Counterweights hang on a 30 mm steel bar that crosses the tail of a camera crane's boom, and this part carries the bar through the tail. The tail is aluminium tube, 80 mm wide with 3 mm walls, and has a 50 mm hole in each side. Up to four iron discs of 8.7 kg sit on each side, clamped inward by nuts. Each disc is 40 mm thick and has a dish 14 mm deep, at least 177 mm across, in both faces; its rim must stay clear of the tube. A 6 mm cross pin, 50 mm long, keeps the bar from sliding or turning, 49 mm from the tube's middle. Sixty are needed a year, for indoor use.

The nuts' clamping force must not crush a thin tube. A sleeve through both walls takes it from disc to disc instead. It is turned from 6061 bar, which welds to the tube.

Its length sets the discs' place. At 114 mm it stands 17 mm out on each side and enters the first disc's 14 mm dish, so the rim stays 3 mm off the tube.

The outside is 49.9 mm, for the tube's holes. The bore is 30.2 mm, so the bar slides in by hand. The cross pin's hole is reamed 49 mm from the middle. It lies outside the tube wall and inside the disc's dish, so a fitted disc covers the pin.

Four discs weigh 341 N, centred 83 mm from the tube's side: 28 N m. On the sleeve's 10,500 mm³ that is under 3 MPa.

The part in build123d (millimetres):

```python
"""Weight barrel."""

from build123d import *

BARREL_D = 50
WEIGHT_BARREL_L = 114
WEIGHT_BAR_D = 30
WEIGHT_PIN_Y = 49
FORE = (1, 0, 0)
TOP = (Align.CENTER, Align.CENTER, Align.MAX)
CUT = Mode.SUBTRACT


def holes(points, out, d, depth):
    """Plain holes, and threads that run through; out points from the face into the air."""
    with Locations(*[Plane(p, z_dir=out) for p in points]):
        Cylinder(d / 2, depth, align=TOP, mode=CUT)


def section(*points):
    """The half section of a turned piece from (diameter, z) corners; a third number chamfers that corner."""
    spots, outline = [Vector(p[0] / 2, 0, p[1]) for p in points], []
    for k, (p, spot) in enumerate(zip(points, spots)):
        beside = (spots[k - 1], spots[(k + 1) % len(spots)])
        outline += [spot + (other - spot).normalized() * p[2] for other in beside] if len(p) > 2 else [spot]
    return Face(Wire.make_polygon(outline))


half, bore = WEIGHT_BARREL_L / 2, WEIGHT_BAR_D + 0.2
with BuildPart() as p:
    revolve(section((bore, -half), (BARREL_D - 0.1, -half, 0.4), (BARREL_D - 0.1, half, 0.4), (bore, half)), Axis.Z)
    holes([(BARREL_D / 2, 0, WEIGHT_PIN_Y)], FORE, 6, BARREL_D)

result = p.part
```
